An electronics box on an outdoor machine needs a lid that comes off while the box stays in place, where only its front can be reached. The datum is the middle of the box, at the top of its flat rim. The rim covers 260 mm to each side and 135 mm to front and rear. Two ears, 160 mm to each side, reach 149 mm forward and have 5.5 mm holes 139 mm forward. At the rear, two 5 mm pegs stand out from the wall at the same 160 mm, 10.25 mm below the rim's top, ending 141 mm back. A 6 mm foam gasket must be squeezed to 4 mm. Cables beside the box leave 535 mm of width. Expect rain, spray, hosing, and 0.01 bar from inside, which lifts with about 120 N. The yearly quantity is 300.

Only the front can be reached with the box in place, so the lid hooks over the rear pegs and is screwed down at the ears. I fold it from 1.5 mm DC01 as a shallow tray and weld its corners.

At 526 x 290 mm outside it clears the rim and ears by 1.5 mm all round and passes between the cables. Its 24 mm walls hang well below the rim, so water drips off outside the gasket. The rear wall has two 5.5 mm holes; the foam lifts the lid until their lower edges bear on the pegs.

In the roof, two 7 mm holes take the pilots of M5 weld nuts. These nuts are 4 mm high and seat on the ears, so they set the gasket's squeeze and the screws cannot overdo it. How evenly the roof presses between the fixings is to be tested.

The model, in build123d:

```python
"""Box lid. It hooks over two pegs at the rear and is drawn down by two screws at the front, so it comes off with the box in place; its own y points to the rear and its z down. The origin is the middle of the roof's outer face, 7 forward of the box's middle and 5.5 above the rim's top."""

import math
from build123d import *

SIDES = (-1, 1)  # left, right
CLEAR = {3: 3.4, 4: 4.5, 5: 5.5, 6: 6.6, 8: 9, 10: 11, 12: 13, 16: 17}  # clearance holes, ISO 273
WELD_NUT, NUT_HOLE = {5: (10, 4), 6: (11, 5), 8: (14, 6.5)}, {5: 7, 6: 8, 8: 10.5}  # DIN 929: across flats and height; the hole for its pilot
BOX_W = 500
BOX_L = 250
BOX_H = 120
BOX_LID_T = 1.5
BOX_LID_H = 24
BOX_LID_PLAY = 3
BOX_RIM_W = 10
BOX_RIM_T = 2
BOX_EAR = 24
BOX_FOAM_GAP = WELD_NUT[5][1]
BOX_SCREWS = (-160, 160)
BOX_SCREW_Y = BOX_L / 2 + 14
PEG_Z = BOX_H - 8
LOW = (Align.CENTER, Align.CENTER, Align.MIN)
HIGH = (Align.CENTER, Align.CENTER, Align.MAX)
WAYS = {"+x": ((0, 1, 0), (1, 0, 0)), "-x": ((0, -1, 0), (-1, 0, 0)), "+y": ((-1, 0, 0), (0, 1, 0)), "-y": ((1, 0, 0), (0, -1, 0)), "+z": ((1, 0, 0), (0, 0, 1)), "-z": ((1, 0, 0), (0, 0, -1))}


def place(x=0, y=0, z=0, way="+z", turn=0):
    """A place whose z points the given way, turned about it; on a level axis its y points up."""
    return Plane((x, y, z), *WAYS[way]).location * Rot(0, 0, turn)


def outline(*corners):
    """A flat shape through corners (x, y), or (x, y, radius) where they are rounded."""
    with BuildSketch() as shape:
        Polygon(*[c[:2] for c in corners], align=None)
        for x, y, radius in [c for c in corners if len(c) == 3]:
            fillet(shape.vertices().sort_by_distance((x, y, 0))[0], radius)
    return shape.sketch


def both_ways(corners):
    """The corners of a right half, and those of the left half after them."""
    return [*corners, *[(-c[0], *c[1:]) for c in reversed(corners) if c[0]]]


def channel(width, height, t, r=None):
    """A bent U that lies on y = 0; a negative height opens it downward."""
    r, up = r or t, math.copysign(1, height)
    return outline(*both_ways([(width / 2, 0, r + t), (width / 2, height), (width / 2 - t, height), (width / 2 - t, up * t, r)]))


def tray(w, l, h, t):
    """Sheet with four walls folded up; the corners close to 0.2 for a weld."""
    with BuildPart() as part:
        for plane, size, run, short in ((Plane.XZ, w, l, 0), (Plane.YZ, l, w, t + 0.2)):
            extrude(plane * channel(size, h, t), run / 2 - 2.5 * t, both=True)
            with BuildSketch(plane):
                with Locations(*[(s * (size - t) / 2, (h + 3 * t) / 2) for s in SIDES]):
                    Rectangle(t, h - 3 * t)
            extrude(amount=run / 2 - short, both=True)
    return part.part


BOX_LID_W, BOX_LID_L = (size + 2 * BOX_LID_T + BOX_LID_PLAY for size in (BOX_W + 2 * BOX_RIM_W, BOX_L + BOX_RIM_W + BOX_EAR))
BOX_LID_Y, BOX_LID_TOP = (BOX_EAR - BOX_RIM_W) / 2, BOX_H + BOX_RIM_T + BOX_FOAM_GAP + BOX_LID_T
BOX_EARS = [(x, BOX_SCREW_Y) for x in BOX_SCREWS]

with BuildPart() as lid:
    add(tray(BOX_LID_W, BOX_LID_L, BOX_LID_H, BOX_LID_T))
    with Locations(*[place(x, BOX_LID_L / 2, BOX_LID_TOP - PEG_Z, "+y") for x in BOX_SCREWS]):
        Cylinder(CLEAR[5] / 2, BOX_LID_T, align=HIGH, mode=Mode.SUBTRACT)
    with Locations(*[(x, BOX_LID_Y - y) for x, y in BOX_EARS]):
        Cylinder(NUT_HOLE[5] / 2, BOX_LID_T, align=LOW, mode=Mode.SUBTRACT)

result = lid.part
```
